Design the upper half of the front clamp for a dry electronics tube in an underwater vehicle. It also supports what stands on the deck above. Datum: tube axis, middle of the clamp; x sideways, y aft, z up.

- Tube: 100 mm outside.
- The lower half has M4 lock nuts at x = ±57, 6 mm below the axis, and reaches to 0.4 mm below it.
- Two deck legs press, through spacers, on faces at z = 57. Each is held from above by two M4 screws, at x = ±79.9, y = 3.3 and x = ±70.4, y = -5.5.
- Each leg can pull up with 55 N and pry with 4 N m.
- The gap beside the tube in the vehicle's bow is to be closed out to x = ±84, up to z = 45.
- The tube must lift out once this part is off.
- Wet, in salt water; 30 a year.

Two jobs meet here: pressing on a tube, and carrying two legs that stand further out than the clamp screws. One ASA piece does both, 22 mm thick and printed on its side, so the hoop and the columns have their layers along the load.

The arch is 8 mm thick round the tube. It stops 0.4 mm above the axis, which with the lower half leaves a 0.8 mm gap, so the screws squeeze the tube before the halves meet. Their ears are 12 mm high, with 9 mm wide clearance above for the heads.

From each ear a column rises and leans outward from x = 65 to 85, to get under the leg screws. Its top face, at z = 57, takes melted-in M4 inserts in holes 10 mm deep.

Webs 3 mm thick at the front face close the gap beside the tube. They carry nothing, so they can be thin.

The model, in CadQuery:

```python
"""Front yoke."""

import math
import cadquery as cq

SIDES = (1, -1)
CLEAR = {2.2: 2.5, 2.5: 2.9, 2.9: 3.3, 3: 3.4, 4: 4.5, 5: 5.5}  # clearance holes, ISO 273
INSERT_L = {3: 6, 4: 8, 5: 10, 8: 10}
CLAMP_GAP = 0.4  # each half of a clamp stops this short of the axis
FRONT_CRADLE_Y = -185
FRONT_CRADLE_T = 22
CRADLE_W = 63
YOKE_SCREW_X = 57
YOKE_RING = 8
YOKE_EAR = 12
FRONT_YOKE_TOP = 182
SCREEN_X, SCREEN_Z, SCREEN_T = 84, (92, 170), 3  # webs of the front cradle and yoke, which close the bow opening beside the main housing
MAIN_Z = 125
MAIN_D = 100
HORN_BOLT = (175, -93)
LEG_TURN = 43
LEG_HOLES = ((0, 5), (25, 4), (130, 4), (143, 4))


def leg_screws():
    turn = math.radians(LEG_TURN)
    return [
        (s * (HORN_BOLT[0] - run * math.cos(turn)), HORN_BOLT[1] - run * math.sin(turn))
        for s in SIDES
        for run, _ in LEG_HOLES[2:]
    ]


def bow_screen(low, high):
    return (
        cq.Workplane("XY")
        .box(SCREEN_X - (CRADLE_W - 4), SCREEN_T, high - low, centered=False)
        .translate((CRADLE_W - 4, -FRONT_CRADLE_T / 2, low))
    )


def column(half, thickness):
    """A column that carries the deck, from corners (x, z) or (x, z, radius)."""
    body = (
        cq.Workplane("XZ")
        .polyline([(x, z - MAIN_Z) for x, z, *_ in half])
        .close()
        .extrude(thickness / 2, both=True)
    )
    for x, z, *r in half:
        if r:
            body = body.edges(cq.selectors.NearestToPointSelector((x, 0, z - MAIN_Z))).fillet(r[0])
    return body


def yoke(half, thickness):
    """The upper half of a clamp round the tube, with columns that carry the deck; the cradle is the lower half."""
    side = column(half, thickness).union(bow_screen(0, SCREEN_Z[1] - MAIN_Z))
    screws = [(s * YOKE_SCREW_X, 0) for s in SIDES]
    below = cq.Workplane("XY", origin=(0, 0, CLAMP_GAP)).rect(4 * MAIN_D, 2 * thickness).extrude(-MAIN_D)
    return (
        cq.Workplane("XZ")
        .circle(MAIN_D / 2 + YOKE_RING)
        .extrude(thickness / 2, both=True)
        .union(side)
        .union(side.mirror("YZ"))
        .cut(below)
        .cut(cq.Workplane("XZ").circle(MAIN_D / 2).extrude(thickness, both=True))
        .cut(cq.Workplane("XY").pushPoints(screws).circle(CLEAR[4] / 2).extrude(YOKE_EAR))
        .cut(cq.Workplane("XY", origin=(0, 0, YOKE_EAR)).pushPoints(screws).circle(9 / 2).extrude(MAIN_D))
    )


part = yoke(
    [(45, MAIN_Z), (65, MAIN_Z), (65, 145, 10), (85, 168, 4), (85, FRONT_YOKE_TOP), (45, FRONT_YOKE_TOP, 4)],
    FRONT_CRADLE_T,
)
insert_holes = (
    cq.Workplane("XY", origin=(0, 0, FRONT_YOKE_TOP - MAIN_Z))
    .pushPoints([(x, y - FRONT_CRADLE_Y) for x, y in leg_screws()])
    .circle((4 + 1) / 2)
    .extrude(-(INSERT_L[4] + 2))
)

result = part.cut(insert_holes)
```
